A servo opens a paint valve by pushing down the tail of a rocker. Design the piece between servo and rocker.

Datum: the servo's axis, which lies level. Its horn is a disc 20 mm across with two M3 threads 14 mm apart, one above the other at rest. The tail's flat top lies 2.6 mm below the axis and begins 13.5 mm ahead of it. The middle of the tail is 3 mm out from the horn's face. The tail is acetal.

The tail must go down by 4.5 to 5 mm while the servo turns 20 degrees, and it pushes back with up to 41 N. When power fails, a spring on the rocker drives tail, lever and servo back, so friction must stay low without grease. The servo can stall at 2.5 N m. Paint mist and dust are always about. 100 a year.

A crank of 14 mm radius that swings from 10 degrees above level to 10 below moves its end down by 2 × 14 × sin 10° = 4.9 mm. Its end shifts only 0.2 mm lengthwise on the way and stays on the tail's flat. Lever and tail turn opposite ways, so the nose rubs about 1 mm along it.

The lever was to be acetal, which slides dry on most things. But the tail is acetal too, and that pair rubs about twice as hard as acetal on nylon and wears faster, which hinders the spring. Before it is made, change the lever to nylon (PA66), in the same shape. The lever is milled from plate to a flat profile and faced to 6 mm, which puts its middle on the tail's middle.

The end is a round nose of 10 mm, so the contact stays alike as the angle changes. At rest it just touches the tail. The arm is 8 mm wide. At 41 N it sees about 6 MPa beside the horn's screws, and about 26 MPa if the servo stalls, some half of the stress at which damp nylon yields.

Two 3.4 mm holes take the horn's screws, and 3.2 mm radii blend arm and foot.

The part in CadQuery (millimetres):

```python
"""Trigger lever. Turns with the servo's horn; its nose presses on the middle of the rocker's tail.
The origin lies on the servo's axis, at the horn's face; at rest x points down, y ahead to the tail, and z away from the horn"""

import math
import cadquery as cq

SIDES = (-1, 1)
CLEARANCE = {3: 3.4, 4: 4.5, 5: 5.5, 6: 6.6, 8: 9}  # screw: its hole
HORN_PITCH = 14
LEVER_T, CRANK_R, NOSE_D, TRIGGER_SWING = 6, 14, 10, 20


def polar(r, degrees, centre=(0, 0)):
    return centre[0] + r * math.cos(math.radians(degrees)), centre[1] + r * math.sin(math.radians(degrees))


HORN_HOLES = [(s * HORN_PITCH / 2, 0) for s in SIDES]


def lever_outline():
    angle = 90 + TRIGGER_SWING / 2
    x, y = polar(CRANK_R, angle)
    stem_w = NOSE_D - 2
    blank = (
        cq.Workplane("XY")
        .slot2D(HORN_PITCH + 9, 9)
        .extrude(-1)
        .pushPoints([(x / 2, y / 2)])
        .slot2D(CRANK_R + stem_w, stem_w, angle)
        .extrude(-1)
        .pushPoints([(x, y)])
        .circle(NOSE_D / 2)
        .extrude(-1)
    )
    return blank.faces(">Z").wires().toPending().offset2D(3.2).offset2D(-3.2)


lever = (
    lever_outline()
    .extrude(LEVER_T, combine=False)
    .pushPoints(HORN_HOLES)
    .circle(CLEARANCE[3] / 2)
    .cutBlind(LEVER_T)
)

result = lever
```
